Wires run up inside a robot's folding pole and bend round a spool at its hinge. Just above the hinge something must hold them, or they creep a little with every 105° fold until a plug is pulled.

The place is a cavity in a metal casting. Measure from the inner face of its front wall. The cavity is 11.4 mm deep there and 31 mm wide at its middle, but its corners are bevelled: 25 mm wide at the front, 27 mm at the back. An M2 screw comes through the front wall on the centre line and reaches 4.9 mm past the face. The wires are one braided bundle, 3.3 mm thick, which runs along the pole about 8 mm behind the face.

The bundle already has a plug on when it is fitted, so it can't be threaded through a hole. The braid must not be cut. 2,000 a year.

The bundle has to enter from the side, so I use a block with an open-backed hole. The hole is 3.2 mm for a 3.3 mm bundle, which grips lightly over 6 mm of length. The mouth behind it is 2.4 mm wide: the braid squeezes through and then can't slip out.

The block measures 26 × 11 mm with 1.5 mm corner radii, so it fits between the cavity's bevels. The M2 screw draws it against the front wall. Its thread is 6.6 mm long and opens into the wire hole, but the screw stops nearly 2 mm short of the braid.

Acetal is smooth against the braid, insulates, and holds an M2 thread for this small load. The whole outline is flat, so it is laser-cut from 6 mm sheet; only the screw hole is drilled and tapped from the edge. For 2,000 a year that saves a mould.

The part in build123d (millimetres):

```python
"""Cable clamp. x points to the cavity's front wall, which the face at x = 4.2 bears on; z runs along the pole."""

import math
from build123d import *

GUIDE = (-6.8, 4.2, 13)
GUIDE_T = 6
CLAMP_X, CLAMP_D, CLAMP_MOUTH = -4, 3.2, 2.4


def tan(degrees):
    return math.tan(math.radians(degrees))


def outline(points, plane=Plane.XY, radius=0):
    """A polygon face on the plane, with rounded corners."""
    clockwise = sum(Vector(a).cross(Vector(b)).Z for a, b in zip(points, [*points[1:], points[0]])) < 0
    with BuildSketch(plane) as sketch:
        Polygon(*(points[::-1] if clockwise else points), align=None)
        if radius:
            fillet(sketch.vertices(), radius)
    return sketch.sketch.face()


def oblong(x0, x1, y0, y1):
    return [(x0, y0), (x1, y0), (x1, y1), (x0, y1)]


def peg(x, y, z0, z1, d, draft=0):
    """A round boss or hole of diameter d at z0 that widens toward z1 by the draft."""
    plane, height = Plane((x, y, z0), z_dir=(0, 0, z1 - z0)), abs(z1 - z0)
    return Solid.make_cone(d / 2, d / 2 + height * tan(draft), height, plane) if draft else Solid.make_cylinder(d / 2, height, plane)


def clamp_blank():
    back, front, half = GUIDE
    with BuildPart() as clamp:
        with BuildSketch():
            add(outline(oblong(back, front, -half, half), radius=1.5))
            add(outline(oblong(back, CLAMP_X, -CLAMP_MOUTH / 2, CLAMP_MOUTH / 2)), mode=Mode.SUBTRACT)
            with Locations((CLAMP_X, 0)):
                Circle(CLAMP_D / 2, mode=Mode.SUBTRACT)
        extrude(amount=GUIDE_T / 2, both=True)
    return clamp.part


# Grips the wires above the hinge, so that they wind on the spool without sliding in the casting
with BuildPart() as clamp:
    add(clamp_blank())
    add(Plane.YZ * peg(0, 0, GUIDE[1], CLAMP_X, 2), mode=Mode.SUBTRACT)

result = clamp.part
```
